Needed: 150,000 a year of the left half of a toy finger's first bone, which closes against a right half on the finger's middle plane. One ST2.2 x 9.5 tapping screw, put in from the right half, holds the two together. Measured from the base hinge, the next hinge lies 49 mm ahead; both turn on steel pins of 2 x 20 mm. The knuckle's lugs stand 4.8 to 7.2 mm from the middle plane, and the next bone's lugs start at 5.5 mm. A link 4.8 mm wide runs through the bone along the palm side, pulled by a fork 8.2 mm wide that sweeps the rear part. The link's rear end turns in the knuckle's horn, which reaches 9.6 mm ahead of the base hinge, about 6 to 14 mm toward the back of the hand and up to 5.4 mm from the middle plane. A second link has journals of 3.4 mm, which turn in this bone 52 mm ahead and 6 mm toward the back of the hand. The hinges bend 63 and 83 degrees, and the front one carries up to about 70 N.

Everything that turns here has its axis across the finger. A half shell parted on the middle plane therefore has all its bores in the line of draw, and the mould needs no side cores. ABS with 1.5 mm walls keeps it light and takes a self-tapping screw.

The rear lug lies outside the knuckle's, from 7.4 to 11.7 mm, with a blind seat that traps the pin once the halves are closed. The front lug lies inside the next bone's, from 2.7 to 5.3 mm, bored 2.2 mm. Each half takes 35 N there: 35 / (2 x 2.6) = 6.7 MPa, low for ABS. The same cheek reaches toward the back of the hand and carries the link's journal in a 3.6 mm bore.

The palm side is cut away to 4.7 mm from the middle plane for the fork and to 2.7 mm for the link. A ribbed socket locates the other half's peg, and a 1.65 mm pilot hole takes the screw.

The part in build123d (millimetres):

```python
"""First segment left."""

import functools
import math
from build123d import *

DRAFT = 0.6
WALL = 1.5  # of the shell
PLAY, SNUG = 0.2, 0.05  # clearances of what runs, and of what is only trapped
TAKE_UP = 0.07  # a spring that opens the finger takes up the play in its pivots; the two front bores are set off by this, so that it still stands straight
PEG, PEG_GRIP, PEG_BOSS, SOCKET_BOSS = 2.5, 3, 4.3, 4.65  # pegs that locate two halves: diameter, depth of the socket, and the bosses of both
CRUSH_RIBS, CRUSH, CRUSH_ANGLE = 4, 0.2, 9  # ribs in a socket: how many, their interference across the peg, half the angle of a rib's foot
PIN, PIN_SEAT, BARREL = 2, 2.1, 4.6  # steel pins, the blind seats that trap them, and the lugs' diameter
PILOT = 1.7
SCREW_CLEAR = 2.5
WELL = 4.9
SHELL_SEAT, SHELL_PILOT, SHELL_WELL_BOSS = 4.2, 7.5, 7.3  # the screw that closes a digit's halves: x of its head, depth of its pilot hole, boss round its well
FIRST_LENGTH = 49
TIP_ANCHOR = (3, -6)
BASE_LUGS = (4.8, 7.2, 11.7)
MIDDLE_LUGS = (2.7, 5.3, 11.7)
HINGE_PIN = 20
LINK_W = 4.8
CHANNEL = LINK_W / 2 + 0.3
TIP_STUB = 3.4
STUB_END = 5.2
FORK_W = 8.2
FORK_CHANNEL = FORK_W / 2 + 0.6
FIRST_APRON = (53.7, -10.4, 10.5)
FIRST_EAR = ([(0, -1.9), (5.8, -1.9), (5.8, 0.9), (0, 0.9)], 15.2)
FIRST_SECTION = (17.2, 13.5, 1)  # half width, half depth, centre z
FIRST_SIDE = [(4.8, -14), (46.4, -14), (46.4, -8), (34.2, 15.6), (14, 15.6), (4.8, 2.4)]
FIRST_COLLAR = (10.5, 10.5, 1)  # raised lands on both sloping ends
FIRST_COLLAR_SIDE = [(5.4, -3.2), (46, -3.2), (36.9, 13), (9.6, 13), (5.4, 4.6)]
FIRST_RIB = [(38.2, 5.8), (44.6, 5.8), (44.6, 2.8), (39.8, 2.8)], 9.3, 11.4
FIRST_FORK_END, FIRST_LINK_FLOOR, FIRST_HORN_ROOM = 29.6, 3, (10.6, -3.5)
FIRST_FORK_SLOT = [(13.5, -8), (FIRST_FORK_END, 5)]  # the floors of the slots that the links sweep
FIRST_SCREW, FIRST_PEG = (22, -6.5), (37, -4.5)
SIDE = Plane.YZ
END = Plane.XZ
FAR = 30  # past the outside of any digit


def slope(angle):
    return math.tan(math.radians(angle))


def moved(point, y=0.0, z=0.0):
    return point[0] + y, point[1] + z


def box(u0, u1, v0, v1):
    return [(u0, v0), (u1, v0), (u1, v1), (u0, v1)]


def grown(points, by):
    """The outline with every side moved outward. A third number on a corner is its radius."""
    corners = [Vector(*p[:2]) for p in points]
    turn = math.copysign(1, sum(a.cross(b).Z for a, b in zip(corners, corners[1:] + corners[:1])))
    out = []
    for k, corner in enumerate(corners):
        into, onward = (corner - corners[k - 1]).normalized(), (corners[(k + 1) % len(corners)] - corner).normalized()
        new = corner + Vector(into.Y + onward.Y, -into.X - onward.X) * (turn * by / (1 + into.dot(onward)))
        radius = [max(r + by * turn * math.copysign(1, into.cross(onward).Z), 0.2) for r in points[k][2:]]
        out.append((new.X, new.Y, *radius))
    return out


def outline(plane, points):
    with BuildSketch(plane) as sketch:
        Polygon(*[p[:2] for p in points], align=None)
        for u, v, radius in (p for p in points if len(p) > 2):
            fillet(sketch.vertices().sort_by_distance((u, v, 0))[0], radius)
    return sketch.sketch.face()


def disc(plane, at, d):
    with BuildSketch(plane) as sketch:
        with Locations(at):
            Circle(d / 2)
    return sketch.sketch.face()


def pad(plane, points, start, end, draft=DRAFT, mode=Mode.ADD):
    """An outline drawn out along the plane's normal. It narrows from start to end, or widens with a negative draft."""
    return loft([outline(plane.offset(start), points), outline(plane.offset(end), grown(points, -abs(end - start) * slope(draft)))], ruled=True, mode=mode)


def post(plane, at, d, start, end, draft=DRAFT, mode=Mode.ADD):
    """A round boss, peg or hole, drafted like a pad."""
    return loft([disc(plane.offset(start), at, d), disc(plane.offset(end), at, d - 2 * abs(end - start) * slope(draft))], ruled=True, mode=mode)


def bore(plane, at, d, start, end, draft=0.5):
    """A cored hole, d across at start and widening toward end."""
    post(plane, at, d, start, end, -draft, Mode.SUBTRACT)


def pin_seat(at, start, length):
    """The blind seat, from x = start, for one end of a pin of that length."""
    post(SIDE, at, PIN_SEAT + SNUG, start, length / 2 + PLAY, 0.5, Mode.SUBTRACT)


def lug(at, wall_y, start, end, pin=None, d=BARREL, take_up=0.0):
    """A hinge barrel on an arm from the end wall at wall_y: bored through, or with a blind seat for a pin of that length."""
    post(SIDE, at, d, start, end)
    pad(SIDE, box(*sorted((at[0], wall_y)), at[1] - d / 2 + 0.2, at[1] + d / 2 - 1.2), start, end)
    if pin:
        pin_seat(at, start, pin)
    else:
        bore(SIDE, moved(at, take_up), PIN + PLAY, start, end)


def screw_well(at):
    return post(SIDE, at, WELL, SHELL_SEAT, FAR, -DRAFT, Mode.PRIVATE)


def hollow(room, pegs, right, screw, seats=()):
    """Takes the room out of a half shell, but for bosses that reach from its wall to their face at x. The screw goes in from the right half."""
    bosses = [(at, PEG_BOSS if right else SOCKET_BOSS, x) for at, x in pegs] + [(screw, SOCKET_BOSS, 0), *seats] + [(screw, SHELL_WELL_BOSS, CHANNEL)] * right
    add(room.cut(*[post(SIDE, at, d, x, FAR, -DRAFT, Mode.PRIVATE) for at, d, x in bosses]), mode=Mode.SUBTRACT)
    if right:
        add(screw_well(screw), mode=Mode.SUBTRACT)
        bore(SIDE, screw, SCREW_CLEAR - 0.1, SHELL_SEAT + 0.1, 0)
    else:
        bore(SIDE, screw, PILOT - SNUG, SHELL_PILOT, 0)


def peg(plane, at, shoulder, tip):
    """A drafted peg with a lead-in; it is PEG across at the socket's mouth."""
    way = math.copysign(1, tip - shoulder)
    size = lambda h: PEG + 2 * slope(0.5) * (abs(tip - h) - PEG_GRIP + 0.4)
    loft([disc(plane.offset(h), at, d) for h, d in ((shoulder - way * 0.4, size(shoulder - way * 0.4)), (tip - way * 0.3, size(tip - way * 0.3)), (tip, PEG - 0.6))], ruled=True)


def socket(plane, at, mouth, floor):
    """A clear hole with thin ribs, which the peg crushes."""
    pitch, clear = 360 / CRUSH_RIBS, (PEG + PLAY) / 2
    steps = ((-CRUSH_ANGLE, clear), (0, (PEG - CRUSH) / 2), (CRUSH_ANGLE, clear), (pitch / 2, clear + SNUG))
    corners = [Vector(at) + Vector(r, 0).rotate(Axis.Z, k * pitch + angle) for k in range(CRUSH_RIBS) for angle, r in steps]
    extrude(outline(plane.offset(mouth), [(p.X, p.Y) for p in corners]), floor - mouth, dir=plane.z_dir, mode=Mode.SUBTRACT)


def pair_up(pegs, male):
    """Pegs on the right half, sockets in the left one; each has its shoulder at x."""
    for at, x in pegs:
        if male:
            peg(SIDE, at, x, -x - PEG_GRIP + 0.4)
        else:
            socket(SIDE, at, x, x + PEG_GRIP)


def handed(part, right):
    return part if right else mirror(part, Plane.YZ, mode=Mode.PRIVATE)


def oval(y, half_width, half_depth, z):
    with BuildSketch(END.offset(-y)) as sketch:
        with Locations((0, z)):
            Ellipse(half_width, half_depth, rotation=180)
    return sketch.sketch.face()


def barrel(section, side, inset):
    """An oval bar along y, cut to a side outline."""
    half_width, half_depth, z = section
    with BuildPart() as bar:
        extrude(oval(0, half_width - inset, half_depth - inset, z), 2 * FAR, dir=(0, 1, 0))
        pad(SIDE, grown(side, -inset), -1 if inset else 0, FAR * 0.6, mode=Mode.INTERSECT)
    return bar.part


@functools.cache
def first_body(inset):
    return barrel(FIRST_SECTION, FIRST_SIDE, inset)


right = False

hinge, anchor = (FIRST_LENGTH, 0), moved(TIP_ANCHOR, FIRST_LENGTH)
front = FIRST_SIDE[1][0]
pegs = [(FIRST_PEG, 0)]
with BuildPart() as half:
    add(first_body(0))
    add(barrel(FIRST_COLLAR, FIRST_COLLAR_SIDE, 0))
    pad(SIDE, *FIRST_RIB, 0)
    hollow(first_body(WALL), pegs, right, FIRST_SCREW)
    pad(SIDE, box(FIRST_FORK_END - 1, FIRST_LENGTH, FIRST_LINK_FLOOR, FAR), -1, CHANNEL, 0, Mode.SUBTRACT)
    pad(SIDE, [(0, -FAR), (FIRST_FORK_SLOT[0][0], -FAR), *FIRST_FORK_SLOT, (FIRST_FORK_END, FAR), (0, FAR)], -1, FORK_CHANNEL, mode=Mode.SUBTRACT)
    pad(SIDE, box(0, FIRST_HORN_ROOM[0], -FAR, FIRST_HORN_ROOM[1]), -1, STUB_END + 3 * PLAY, mode=Mode.SUBTRACT)  # room for the knuckle's horn
    lug((0, 0), FIRST_SIDE[0][0] + 1, BASE_LUGS[1] + PLAY, BASE_LUGS[2], HINGE_PIN)
    pad(SIDE, FIRST_EAR[0], BASE_LUGS[2] - 0.5, FIRST_EAR[1])
    inner, outer, _ = MIDDLE_LUGS
    end, back, x = FIRST_APRON
    pad(SIDE, box(front - 1, end, back, back + WALL), 0, x)
    nose = anchor[0] + TIP_STUB / 2 + WALL
    pad(SIDE, [(front - 5, 2.3), (hinge[0] + 1.9, 2.3, 2.3), (nose, anchor[1] + 1.5, 2), (nose, back + 0.6, 1.5), (front - 1, back + 0.6)], inner, outer, 0)
    bore(SIDE, moved(hinge, TAKE_UP), PIN + PLAY, inner, outer)
    bore(SIDE, moved(anchor, -TAKE_UP), TIP_STUB + PLAY, outer, inner)
    pair_up(pegs, right)

result = handed(half.part, right)
```
